We need the floor of a 30 kg bench instrument, 200 a year. Measure x right from the carousel axis, y back from the cabinet front, z up from the bench.

- Underside at z 8, on four rubber feet with M4 screws: x -153 and 201, y 14 and 344.
- Side sheets' inner faces: x -164.5 and 212.5. Rear sheet's: y 377.
- M3 screws enter from outside at z 21: left at y 60, 200, 340; rear at x -110, 20, 170.
- A post fills the right front corner back to y 70, with an M3 screw from below at (204, 52).
- A machined arm lies on the floor and runs out over the front edge. M5 screws from below: (-36, 14), (24, 34), (-64, 54), (40, 54).
- A 1.15 kg transformer stands on an M6 bolt at (150, 262).
- Smaller units and a partition are also screwed down. From below: gas manifold, M4 at (-115, 241) and (-3, 259); 12 V supply, M3 at (152, 110) and (152, 170); partition, M3 at x 66, y 30, 190 and 345. From above, all M3: gas filter at (4, 280) and (36, 280); terminal strip at (98, 342) and (182, 342); earth bar at (-64.5, 338) and (35.5, 338). It needs an earth stud at (192, 320).

The floor carries every unit and ties left sheet, rear sheet and corner post together, so I make it a shallow tray: 2 mm DC01, laser-cut, folded and powder coated. Flanges 20 mm high stand along the left, right and rear. They stiffen the sheet and put metal behind the screws at z 21. The front stays flat, because the arm runs out over that edge. The right flange starts at y 76, clear of the corner post.

A thread cut in 2 mm sheet would have only four turns at M3. Most screws from outside or above go into clinch nuts instead, in 4.2 mm holes for M3; the feet's M4 nuts need 5.4 mm. The transformer's bolt gets a plain hole and a loose nut. Units with threads of their own get plain clearance holes and are screwed from below. The clinch nuts' holes are drilled to size, and nuts and earth stud are pressed in before coating: powder 0.08 mm thick would narrow a hole by 0.16 mm, and the nut would not go in. Their threads are masked, and so is the floor's upper face round the earth stud, 10 mm across, for the earth lug must lie on bare steel.

CAD program (FreeCAD, mm):

```python
"""Base. Built with z = 0 on its underside, which is z 8 from the bench; x and y are as in the brief."""

import math

import FreeCAD as App
import Part
from FreeCAD import Vector

UP, FORE, EAST, WEST = Vector(0, 0, 1), Vector(0, -1, 0), Vector(1, 0, 0), Vector(-1, 0, 0)
CLEAR = {3: 3.4, 4: 4.5, 5: 5.5, 6: 6.6}  # ISO 273 medium
CLINCH = {3: (4.2, 6.3, 1.5), 4: (5.4, 7.9, 2)}  # self-clinching nuts: shank, body, height

LEFT, RIGHT, DEPTH = -166, 214, 380
SKIN, BASE_T = 1.5, 2
BACK = DEPTH - 2 * SKIN  # inner face of the rear panel
TRAY_H = 20
POST_W = 70
WALL_X = 56  # left face of the partition
MANIFOLD = (122, 30, 28)
MANIFOLD_AT, FILTER_AT = Vector(-120, 250, 0), Vector(20, 280, 0)
SUPPLY_12_AT, TRANSFORMER_AT, STRIP_AT, EARTH_AT = Vector(152, 140, 0), Vector(150, 262, 0), Vector(140, 342, 0), Vector(192, 320, 0)
EARTH_BAR_AT = Vector(-14.5, 338, 0)
FEET = [Vector(x, y, 0) for x in (LEFT + 13, RIGHT - 13) for y in (14, 344)]
ARM_SCREWS = [Vector(x, y, 0) for x, y in ((-36, 14), (24, 34), (-64, 54), (40, 54))]
MANIFOLD_SCREWS = [MANIFOLD_AT + Vector(5, -9, 0), MANIFOLD_AT + Vector(MANIFOLD[0] - 5, 9, 0)]
FILTER_SCREWS = [FILTER_AT + Vector(x, 0, 0) for x in (-16, 16)]
SUPPLY_12_SCREWS = [SUPPLY_12_AT + Vector(0, y, 0) for y in (-30, 30)]
STRIP_SCREWS = [STRIP_AT + Vector(x, 0, 0) for x in (-42, 42)]
EARTH_BAR_SCREWS = [EARTH_BAR_AT + Vector(side * 50, 0, 0) for side in (-1, 1)]
PARTITION_FEET = [Vector(WALL_X + 10, y, 0) for y in (30, 190, 345)]
LEFT_SCREWS = [Vector(LEFT + SKIN, y, BASE_T + 11) for y in (60, 200, 340)]
POST_SCREWS = [Vector(RIGHT - 10, 52, 0)]
REAR_SCREWS = [Vector(x, BACK, BASE_T + 11) for x in (-110, 20, 170)]


def drill(points, d, way=UP):
    """A hole's worth of material through the sheet, from each point along way."""
    return [Part.makeCylinder(d / 2, BASE_T, p, way) for p in points]


def fold(start, end, web, leg, height, t=SKIN):
    """A square flange, inner radius t. start to end is its outer corner; the web runs off along web and the flange along leg."""
    def at(u, v):
        return start + web * u + leg * v

    outer = 2 * t - 2 * t * math.sqrt(0.5)
    inner = 2 * t - t * math.sqrt(0.5)
    section = Part.Wire([
        Part.LineSegment(at(0, height), at(0, 2 * t)).toShape(),
        Part.Arc(at(0, 2 * t), at(outer, outer), at(2 * t, 0)).toShape(),
        Part.LineSegment(at(2 * t, 0), at(2 * t, t)).toShape(),
        Part.Arc(at(2 * t, t), at(inner, inner), at(t, 2 * t)).toShape(),
        Part.LineSegment(at(t, 2 * t), at(t, height)).toShape(),
        Part.LineSegment(at(t, height), at(0, height)).toShape(),
    ])
    return Part.Face(section).extrude(end - start)


x0, x1, bend = LEFT + SKIN, RIGHT - SKIN, 2 * BASE_T
p = Part.makeBox(x1 - x0 - 2 * bend, BACK - bend, BASE_T, Vector(x0 + bend, 0, 0))
p = p.multiFuse([
    fold(Vector(x0, 30, 0), Vector(x0, BACK - 8, 0), EAST, UP, TRAY_H, BASE_T),
    fold(Vector(x1, POST_W + 6, 0), Vector(x1, BACK - 8, 0), WEST, UP, TRAY_H, BASE_T),
    fold(Vector(x0 + 8, BACK, 0), Vector(x1 - 8, BACK, 0), FORE, UP, TRAY_H, BASE_T),
]).removeSplitter()

holes = drill(FEET, CLINCH[4][0])
holes += drill(ARM_SCREWS, CLEAR[5])
holes += drill(MANIFOLD_SCREWS, CLEAR[4])
holes += drill(SUPPLY_12_SCREWS + PARTITION_FEET + POST_SCREWS, CLEAR[3])
holes += drill(LEFT_SCREWS, CLINCH[3][0], EAST)
holes += drill(REAR_SCREWS, CLINCH[3][0], FORE)
holes += drill(FILTER_SCREWS + STRIP_SCREWS + EARTH_BAR_SCREWS, CLINCH[3][0])
holes += drill([TRANSFORMER_AT], CLEAR[6])
holes += drill([EARTH_AT], 4)  # clinch stud M4

result = p.cut(holes)
Part.show(result)
```
